In a heater's terminal, this part joins a cabinet wire entering at one end to a heater or fan lead at the other, both on one axis and carrying up to 1.67 A. It slides into a plastic tunnel 5.7 mm wide, 7.7 mm high and 15.6 mm deep, where the wire axis lies 2.85 mm above the tunnel's floor and wires arrive through a 4.2 mm hole. Two M3 screws with 3 mm ball ends come down from above, 3.1 and 11.1 mm from the end wall with this hole, and each presses with about 2.6 kN at 0.8 Nm; wires go up to 2.5 mm², or 2.8 mm across with a ferrule, and 100,000 are needed a year.

The same outline runs from end to end, so the part is sawn from drawn bar, then drilled and tapped. Brass C360 conducts well and cuts cleanly at 100,000 a year.

The section is 5.5 x 7.5 mm and the length 14 mm, which slides into the tunnel with 0.1 mm to spare each side. A 3.1 mm bore takes the 2.8 mm ferrule and lets the ball end reach almost to the floor.

The bore sits low, 2.75 mm above the underside. That leaves 1.2 mm below and at the sides, and 3.2 mm of roof, just over one screw diameter of thread.

The side walls carry the clamping force. With 7 mm of length per screw, the stress is 2,600/(2 × 1.2 × 7) = 155 MPa, about half the yield of hard-drawn bar.

Both mouths are countersunk to 4.7 mm. This is wider than the 4.2 mm entry, so strands do not catch on the edge.

The part in build123d (millimetres):

```python
"""Terminal insert. The wire's bore lies on the y axis."""

from build123d import *

ROW_PITCH = 8
INSERT_W, INSERT_H, INSERT_L, INSERT_R, WIRE_BORE = 5.5, 7.5, 14, 0.5, 3.1  # for 2.5 mm2 and 0.8 Nm
FUNNEL_D = 4.7
SCREW_D = 3
UP = (Align.CENTER, Align.CENTER, Align.MIN)
ABOVE = (Align.CENTER, Align.MIN)

with BuildPart() as insert:
    with BuildSketch(Plane.XZ):
        with Locations((0, -INSERT_W / 2)):
            RectangleRounded(INSERT_W, INSERT_H, INSERT_R, align=ABOVE)
        Circle(WIRE_BORE / 2, mode=Mode.SUBTRACT)
    extrude(amount=INSERT_L / 2, both=True)
    chamfer([end.inner_wires()[0].edge() for end in insert.faces().filter_by(Axis.Y)], (FUNNEL_D - WIRE_BORE) / 2)
    with GridLocations(0, ROW_PITCH, 1, 2):
        Cylinder(SCREW_D / 2, INSERT_H, align=UP, mode=Mode.SUBTRACT)

result = insert.part
```
